A slope mower's deck is a 4 mm steel sheet that hangs from four upright plates and carries the engine unit. A rib across the sheet joins each pair of plates. One design should serve front and rear.

Datum: the sheet's top face, on the machine's centre line.

- Hanger plates: inner faces at x = ±396, welded to the sheet.
- Engine carrier: three M10 bolts at x = -130, 0 and 130, 38 mm up. They reach 11 mm beyond the carrier's wall, which stands up to 1 mm off the rib.
- Belt covers, rear position only: M6 screws at x = ±220 and ±340, 15 mm up.
- Front position: the covers' side walls leave an opening 16 mm wide and 58 mm high.
- Load: half of a hung mass of 300 kg, taken at mid-span, with shocks of three times that.
- Wet grass and hosing.
- 300 a year.

The rib works as a beam between the hangers, so it is a flat bar on edge: 792 mm long, 55 high and 10 thick, laser-cut from S355. It fits the covers' opening with 3 mm to spare above and on each side.

Counting the rib alone, 1.47 kN at mid-span gives 291 Nm. At the middle bolt hole that is about 70 MPa, or 210 MPa in a threefold shock, below the steel's 355.

The 10 mm thickness also gives the M10 bolts a full diameter of thread, so no nuts are needed behind the rib. The holes are drawn at thread size. Both lower corners are cut off by 8 mm, to pass the weld between hanger and sheet. The M6 holes stay in the front rib too, where they are unused, so that one drawing covers both.

CAD program (CadQuery, mm):

```python
"""Cross rib, drawn lying flat: y = 0 is the sheet's top face, y points up from it, and z runs through the rib's thickness."""

import cadquery as cq

plate_t = 10
crank_x = 410
side_play = 1
shim_pack = (20.2, 28, 3)  # one on each side of a hanger; its rings change sides to take up 3 either way between deck and cranks
hanger_x = crank_x - side_play - shim_pack[2] - plate_t
rib_t = 10
rib_h = 55
carrier_bolt_xs, rib_bolt_h = (-130, 0, 130), 38
cover_screw_h = 15
cover_rear_xs = (-340, -220, 220, 340)


def make_cross_rib():
    return (
        cq.Workplane("XY")
        .box(2 * hanger_x, rib_h, rib_t, centered=(True, False, False))
        .faces("<Y")
        .edges("|Z")
        .chamfer(8)
        .faces(">Z")
        .workplane(origin=(0, 0, rib_t))
        .pushPoints([(x, rib_bolt_h) for x in carrier_bolt_xs])
        .hole(10)
        .pushPoints([(x, cover_screw_h) for x in cover_rear_xs])
        .hole(6)
    )


result = make_cross_rib()
```
